- The outer half of a fork through which an actuator lifts a mower's deck. The inner half is a crank on the other side of the frame's wall.
- Datum: the pivot's axis. All three connections lie on one straight line.
- At 0: a 16 mm pivot pin, shared with the crank.
- At 67: a 10 mm pin from the actuator's rod.
- At 117: a 25 mm round tube, which joins this lever rigidly to the crank.
- Room across: the wall's outer face, with a 3 mm washer on it, is on one side; the tyre runs 44 from that face.
- Load: 860 N at the 10 mm pin, across the lever, when the actuator stalls.
- Swings 45 degrees; mud and wet grass.
- 1,000 a year.

The lever is a flat plate held at both ends, by the pivot and by the tube, with the load between them. Its moment is 860 x 67 x 50 / 117 = 25 N m. I make it 36 mm wide, with round ends of 18 mm radius, because the tube's hole needs metal round it: 5.4 mm remains there. In 6 mm S355 the bending stress at the 10 mm hole is then only about 20 MPa, so the tube's hole sets the width and not the load.

A flat lever stays close to the wall and leaves the tyre free.

It is laser-cut and tumbled, with the pins' holes cut small. Welding to the tube shifts the parts a little, so the holes are reamed in line with the crank's afterwards. The tube's hole is 25.2 mm and needs no further work.

The model, in CadQuery:

```python
"""Outer lever."""

from math import cos, radians, sin
import cadquery as cq

PLAY = 0.2
PIVOT_D = 16
PIN_D = 10
LINK_T = 6
LEVER, LEVER_TOP, LEVER_LEAN, CROSS_TUBE = 67, 117, 7, (25, 3)


def polar(r, angle):
    return r * cos(radians(angle)), r * sin(radians(angle))


LEVER_PIN, LEVER_END = polar(LEVER, 90 - LEVER_LEAN), polar(LEVER_TOP, 90 - LEVER_LEAN)

result = (
    cq.Workplane("XY")
    .pushPoints([polar(LEVER_TOP / 2, 90 - LEVER_LEAN)])
    .slot2D(LEVER_TOP + 2 * 18, 2 * 18, 90 - LEVER_LEAN)
    .pushPoints([(0, 0)])
    .circle((PIVOT_D + 0.1) / 2)
    .pushPoints([LEVER_PIN])
    .circle((PIN_D + 0.1) / 2)
    .pushPoints([LEVER_END])
    .circle((CROSS_TUBE[0] + PLAY) / 2)
    .extrude(LINK_T)
)
```
